This is the first length of the air line that drives the thumb of a soft rehabilitation glove. It lies on the back of the hand, on cloth that gives as the hand moves, and passes air at +100 to -30 kPa to the working bellows beyond.

Three clips hold it, each with a 13.3 mm bore, 7 mm long, and the axis 14 mm above the cloth. Start at the first clip's centre. The second is 25.5 mm along the centreline, turned 22 degrees to the left, seen from above. The third is 20 mm further, turned back by 12 degrees in the same plane.

Before the first clip a 6 mm air tube has to be bonded in, over 5 mm. In the third clip the next length joins with a spigot 12 mm in diameter and 6 mm long. At its root is a key 2 mm wide and 2 mm long, on the cloth side, which must allow one position only. 20,000 a year.

It must seal, follow a crooked row and give with the cloth. Soft TPU does that, and bonds and welds well.

I mould both bends in, so the piece rests in its three clips without strain. Between the clips are two groups of four folds, 20 mm at the crest and 12 mm at the root, with an even 0.6 mm wall. At 100 kPa a crest sees about 0.1 × 18.8 / 1.2 = 1.6 N/mm². The lands under the clips are plain, 13.2 mm in diameter.

The neck has a 6.1 mm bore for the tube. At the far end a cuff, 12 mm inside and 6 mm deep, takes the next spigot, with a notch for its key. The joint lies inside the clip.

It is injected round a core, which leaves through the open cuff. Air stretches the 10.8 mm roots over the core's 18.8 mm crests, by 74%. Moulding both groups in one piece saves a seam.

The part in build123d (millimetres):

```python
"""Thumb inlet bellows, placed as worn on the glove.

The first clip's centre is at (-63, -77, 117). From there the clip's X runs along the bellows and its Z away from the cloth,
both turned by 25, 23 and 17 degrees about the clip's own Z, then Y, then X.
"""

import math
from functools import cache
from itertools import accumulate, pairwise
from build123d import *

CREST_D, ROOT_D, BELLOWS_WALL = 20, 12, 0.6
CUFF_D = ROOT_D + 2 * BELLOWS_WALL
FOLDS, FOLD_RADIUS = 4, 0.4  # on the hollow side of each root and crest
SPIGOT, SPIGOT_BORE, KEY = 6, 10.2, 2  # one key in a notch of the cuff: a moulding fits one way only
NECK_LENGTH, NECK_BORE, BOND_PLAY = 5, 6.1, 0.1
INLET_SPAN, SPAN, KNUCKLE_SPAN, BOW, CURL = 25.5, 20, 21.5, 12, 22
BELLOWS = {  # the side that a moulding bends to (0 is the palm); its groups: length from clip to clip, bend
    "inlet": (0, [(INLET_SPAN, 0)]),
    "angled inlet": (90, [(INLET_SPAN, CURL)]),
    "thumb inlet": (90, [(INLET_SPAN, CURL), (SPAN, -BOW)]),
    "straight": (0, [(SPAN, 0)]),
    "bowed": (0, [(SPAN, BOW)]),
    "knuckle": (0, [(KNUCKLE_SPAN, CURL)]),
}
CLIP_LENGTH = 7
DIGITS = {
    "Index": ((-91, -42, 115), (54, -7, -28), ["angled inlet", "straight", "straight", "bowed", "knuckle", "knuckle", "knuckle"]),
    "Middle": ((-109, -30, 101), (81, 8, -36), ["inlet", "straight", "straight", "bowed", "knuckle", "knuckle", "knuckle"]),
    "Ring": ((-136, -39, 78), (85, 9, -47), ["inlet", "straight", "straight", "bowed", "bowed", "knuckle", "knuckle"]),
    "Little": ((-153, -53, 61), (89, 13, -52), ["inlet", "straight", "straight", "straight", "knuckle", "knuckle"]),
    "Thumb": ((-63, -77, 117), (25, 23, 17), ["thumb inlet", "straight", "straight", "bowed"]),
}


def posed(at, turn):
    return Pos(*at) * Rot(0, 0, turn[0]) * Rot(0, turn[1], 0) * Rot(turn[2], 0, 0)


def along_group(group, s):
    """The frame s along a group from its first clip; the origin is its second clip."""
    length, bend = group
    half, arc = CLIP_LENGTH / 2, length - CLIP_LENGTH
    if not bend or s >= length - half:
        return Pos(s - length, 0, 0)
    radius, back = arc / math.radians(bend), min(length - half - s, arc)
    return Pos(-half, 0, -radius) * Rot(0, -bend * back / arc, 0) * Pos(min(s - half, 0), 0, radius)


def along_moulding(kind, s):
    """The frame s along a moulding from its first clip; the origin is its last clip."""
    frame = Location()
    for group in BELLOWS[kind][1]:
        frame = along_group(group, s) if s > 0 or group == BELLOWS[kind][1][0] else along_group(group, 0) * frame
        s -= group[0]
    return frame


def clips_along(kind):
    return [0, *accumulate(length for length, _ in BELLOWS[kind][1])]


def fold_runs(kind, wall):
    """The folds' section as lines and arcs through (s of the wall's middle, radius, way on from there): of the skin, or with wall of the room inside."""
    root, crest, middle, runs = ROOT_D / 2 + FOLD_RADIUS, CREST_D / 2 - FOLD_RADIUS - BELLOWS_WALL, FOLD_RADIUS + BELLOWS_WALL / 2, []
    for start, end in pairwise(clips_along(kind)):
        first, pitch, arcs = start + CLIP_LENGTH / 2, (end - start - CLIP_LENGTH) / FOLDS, []
        flank = math.atan2(crest - root, pitch / 2) + math.asin((2 * FOLD_RADIUS + BELLOWS_WALL) / math.hypot(crest - root, pitch / 2))
        arc = lambda s, r, radius, a, b: [(s + middle * math.sin(t), r + radius * math.cos(t), (abs(radius) - middle) * math.sin(t)) for t in (flank * (a + (b - a) * k / 4) for k in range(5))]
        for k in range(FOLDS + 1):
            arcs.append(arc(first + k * pitch, root, -FOLD_RADIUS - wall, -(k > 0), k < FOLDS))
            arcs.append(arc(first + (k + 0.5) * pitch, crest, FOLD_RADIUS + BELLOWS_WALL - wall, -1, 1))
        if runs:  # the land under a clip between two groups
            runs += pairwise([runs[-1][-1], *((start + side * (CLIP_LENGTH / 2 - BELLOWS_WALL - wall), CUFF_D / 2 - wall) for side in (-1, 1)), arcs[0][0]])
        runs += [run for here, beyond in pairwise(arcs) for run in (here, [here[-1], beyond[0]])][:-1]
    return runs


def ringed(kind, runs):
    """The round body along a moulding whose section is these runs."""
    ring = lambda s, r, on=0: Wire.make_circle(r, Plane(along_moulding(kind, s) * Plane.YZ.offset(on).location))
    skins = [Solid.make_loft([ring(*spot) for spot in run], ruled=len(run) == 2).faces()[0] for run in runs]
    return Solid(Shell([Face(ring(*runs[0][0])), *skins, Face(ring(*runs[-1][-1]))]))


def bellows_skin(kind):
    half, cuff, neck = CLIP_LENGTH / 2, CUFF_D / 2, NECK_BORE / 2 + BELLOWS_WALL
    folds, last = fold_runs(kind, 0), clips_along(kind)[-1]
    inlet = [(-half - NECK_LENGTH, neck), (-half, neck), (1 - half, cuff), (half - BELLOWS_WALL, cuff)]
    spigot = [(half - SPIGOT, ROOT_D / 2 - 0.4), (half - SPIGOT + 0.6, ROOT_D / 2)]
    start = [*(inlet if "inlet" in kind else spigot), folds[0][0]]
    return ringed(kind, [*pairwise(start), *folds, *pairwise([folds[-1][-1], (last - half + BELLOWS_WALL, cuff), (last + half, cuff)])])


def bellows_key(place, play=0):
    """The key at the root of a spigot, or with play its notch in the rim of a cuff; it lies in the clip's saddle."""
    with BuildPart() as key:
        with BuildSketch(Plane(place * Plane.YZ.location)):
            Circle(CUFF_D / 2 + play)
            with Locations((0, -(ROOT_D - BELLOWS_WALL) / 2)):
                Rectangle(KEY + play, KEY, align=(Align.CENTER, Align.MAX), mode=Mode.INTERSECT)
        extrude(amount=-KEY - play)
    return key.part


def bellows_room(kind, past=1):
    """The air in a moulding, and the shape of its core, which runs on past the cuff."""
    half, folds = CLIP_LENGTH / 2, fold_runs(kind, BELLOWS_WALL)
    seat = clips_along(kind)[-1] + half - SPIGOT
    mouth = [(-half - NECK_LENGTH - 1, NECK_BORE / 2), (1 - half, NECK_BORE / 2), (2 - half, SPIGOT_BORE / 2)] if "inlet" in kind else [(half - SPIGOT - 1, SPIGOT_BORE / 2)]
    mouth += [(half - 1, SPIGOT_BORE / 2), folds[0][0]]
    cuff = [folds[-1][-1], (seat, ROOT_D / 2 - BELLOWS_WALL), (seat, ROOT_D / 2), (seat + SPIGOT + past, ROOT_D / 2)]
    notch = bellows_key(Pos(half, 0, 0) * Rot(-BELLOWS[kind][0], 0, 0), BOND_PLAY)
    with BuildPart() as room:
        add(ringed(kind, [*pairwise(mouth), *folds, *pairwise(cuff)]))
        extrude(notch.faces().sort_by(Axis.X)[0], amount=KEY + past, dir=(1, 0, 0))
    return room.part


def make_bellows(kind):
    skin, room = bellows_skin(kind), bellows_room(kind)
    with BuildPart() as moulding:
        add(skin)
        if "inlet" not in kind:
            add(bellows_key(along_moulding(kind, (CLIP_LENGTH - BOND_PLAY) / 2)))
        add(room, mode=Mode.SUBTRACT)
    return moulding.part


def groups_of(digit):
    """A digit's groups of folds: the number of the moulding that each belongs to, its side, and its length and bend."""
    return [(n, BELLOWS[kind][0], group) for n, kind in enumerate(DIGITS[digit][2]) for group in BELLOWS[kind][1]]


@cache
def chain(digit):
    """The places of a digit's clips, and of its mouldings."""
    clips, places = [posed(*DIGITS[digit][:2])], {}
    for n, side, group in groups_of(digit):
        places[n] = clips[-1] * Rot(side, 0, 0) * along_group(group, 0).inverse()
        clips.append(places[n] * Rot(-side, 0, 0))
    return clips, places


MOULDINGS = {kind: [(digit, n) for digit in DIGITS for n, name in enumerate(DIGITS[digit][2]) if name == kind] for kind in BELLOWS}
bellows = {kind: make_bellows(kind) for kind in BELLOWS}
grouped = lambda kind: [chain(digit)[1][n] * bellows[kind] for digit, n in MOULDINGS[kind]]

result = [*grouped('thumb inlet')][0]
```
